A 360 kg underwater vehicle hangs from one crane hook, and this part takes the pull from the lifting eye to the frame on both sides. Datum: hull axis, y sideways, z up.

The eye has an M20 shank 30 mm long and a 40 mm collar. It seats on a level face at z = 240, and the hook bears at z = 295. The load ends in two flat mounting plates, to which the part is joined for good. Their inner faces stand at y = ±222 and reach from z = -40 to 40.

Cables and housings need everything within 185 mm of the axis kept free above it, and |y| < 185 below it. The hull's skin has an inner radius of 261.5 mm.

With the lift factor the pull is 5.3 kN, up to 20° fore or aft of vertical. Seawater, 200 m. We build six vehicles a year.

An arch leaves the middle free and leads the pull straight down to both plates. I cut it from 30 mm plate in 316, which welds well and stands seawater. It is plasma cut oversize, then screwed down through four 6.6 mm tooling holes and milled all round.

The bore is 192 mm in radius and the legs end at y = ±222, so each leg is 30 x 30 mm. The slanting pull is the hard case: 5.3 kN x sin 20° x 0.295 m = 535 N m, or 267 N m a leg. On 4.5 cm³ that is about 60 MPa; the upright pull, bending the arch, adds some 20, against a yield of 205.

The crown is 90 mm wide and 48 mm deep at the middle, to hold an M20 thread 34 mm deep. Its top is dressed at assembly until the tightened eye points fore and aft.

The plate alone is too thin for the eye: the 40 mm collar would overhang it by 5 mm fore and aft, just where the slanting pull presses it down, and an eye bolt must bear on its whole collar. So each face of the crown has a cheek of 316, 50 mm wide, 40 high and 6 thick, flush with the top and welded all round after the outline is milled. The top seam lies in a 4 mm bevel, so that facing and dressing leave weld in it. The seat, 42 mm from front to back, is faced and tapped after welding. The cheeks are no thicker because a battery is lifted out 9 mm ahead of the plate; they leave it 3 mm.

The model, in build123d:

```python
"""Lift yoke. The origin lies on the hull's axis; here x runs sideways, y up and z along the hull.
Its crown is dressed until the lift eye, screwed tight, points fore and aft."""

import math
from collections import namedtuple
from build123d import *

HULL_R = 266.5
PITCH = {3: 0.5, 4: 0.7, 5: 0.8, 6: 1, 8: 1.25, 10: 1.5, 12: 1.75, 12.7: 1.27, 16: 2, 20: 2.5}  # 12.7 is 1/2-20 UNF
TAP_DRILL = {3: 2.5, 4: 3.3, 5: 4.2, 6: 5, 8: 6.8, 10: 8.5, 12: 10.2, 12.7: 11.5, 16: 14, 20: 17.5}
CLEAR = {3: 3.4, 4: 4.5, 5: 5.5, 6: 6.6, 8: 9, 10: 11, 12: 13.5}
Y = Vector(0, 1, 0)


def sin(angle):
    return math.sin(math.radians(angle))


def cos(angle):
    return math.cos(math.radians(angle))


def polar(radius, angle):
    return radius * cos(angle), radius * sin(angle)


def frame(origin, z_dir, x_dir=None):
    return Location(Plane(origin=origin, x_dir=x_dir, z_dir=z_dir))


def cut(tool, places):
    add([(p if isinstance(p, Location) else Pos(*p)) * tool for p in places], mode=Mode.SUBTRACT)


def revolved(points):
    """A solid about z from (r, z) corners; a third number chamfers that corner."""
    spots = [Vector(p[0], 0, p[1]) for p in points]
    outline = []
    for k, p in enumerate(points):
        here, before, after = spots[k], spots[k - 1], spots[(k + 1) % len(points)]
        outline += [here + (n - here).normalized() * p[2] for n in (before, after)] if len(p) > 2 else [here]
    return Solid.revolve(Face(Wire.make_polygon(outline)), 360, Axis.Z)


Hole = namedtuple("Hole", "kind place d depth sink")
HOLE_TABLE = []


def hole(kind, places, d, depth, outline, sink=0):
    HOLE_TABLE.extend(Hole(kind, place, d, depth, sink) for place in places)
    cut(revolved([(0, 1), *outline, (0, outline[-1][1])]), places)


def drill(places, d, depth, kind="drill"):
    hole(kind, places, d, depth, [(d / 2, 1), (d / 2, -depth)])


def tap(places, d, depth):
    """A blind thread, with the tap drill's three pitches below it."""
    core, floor = TAP_DRILL[d] / 2, depth + 3 * PITCH[d]
    hole("tap", places, d, depth, [(d / 2, 1), (d / 2, -depth), (core, -depth), (core, -floor)])


def top(points, z=0):
    return [Pos(x, y, z) for x, y in points]


RAIL_W, RAIL_H, RAIL_Y = 20, 80, 244
RAIL_FACE = RAIL_Y - RAIL_W / 2  # outer faces of the mounting plates, which are SHOE_T thick
YOKE_T, YOKE_BORE_R, YOKE_CROWN_Z, YOKE_CROWN_W = 30, 192, 240, 90
YOKE_TOOLING_HOLES = [polar(207, a) for a in (20, 65, 115, 160)]
CHEEK_W, CHEEK_H, CHEEK_T = 50, 40, 6  # welded on both faces of the crown, so that the eye's 40 mm collar bears all round
SHOE_T = 12

with BuildPart() as yoke:
    with BuildSketch():
        Circle(RAIL_FACE - SHOE_T)
        Rectangle(2 * (RAIL_FACE - SHOE_T), RAIL_H)
        Rectangle(YOKE_CROWN_W, YOKE_CROWN_Z, align=(Align.CENTER, Align.MIN))
        make_hull()
        Circle(YOKE_BORE_R, mode=Mode.SUBTRACT)
        Rectangle(2 * YOKE_BORE_R, HULL_R, align=(Align.CENTER, Align.MAX), mode=Mode.SUBTRACT)
        split(bisect_by=Plane.XZ.offset(RAIL_H / 2), keep=Keep.BOTTOM)
    extrude(amount=YOKE_T / 2, both=True)
    with Locations((0, YOKE_CROWN_Z, 0)):  # both cheeks, drawn as one with the plate
        Box(CHEEK_W, CHEEK_H, YOKE_T + 2 * CHEEK_T, align=(Align.CENTER, Align.MAX, Align.CENTER))
    tap([frame((0, YOKE_CROWN_Z, 0), Y)], 20, 34)
    drill(top(YOKE_TOOLING_HOLES, YOKE_T / 2), CLEAR[6], YOKE_T + 1)

result = yoke.part
```
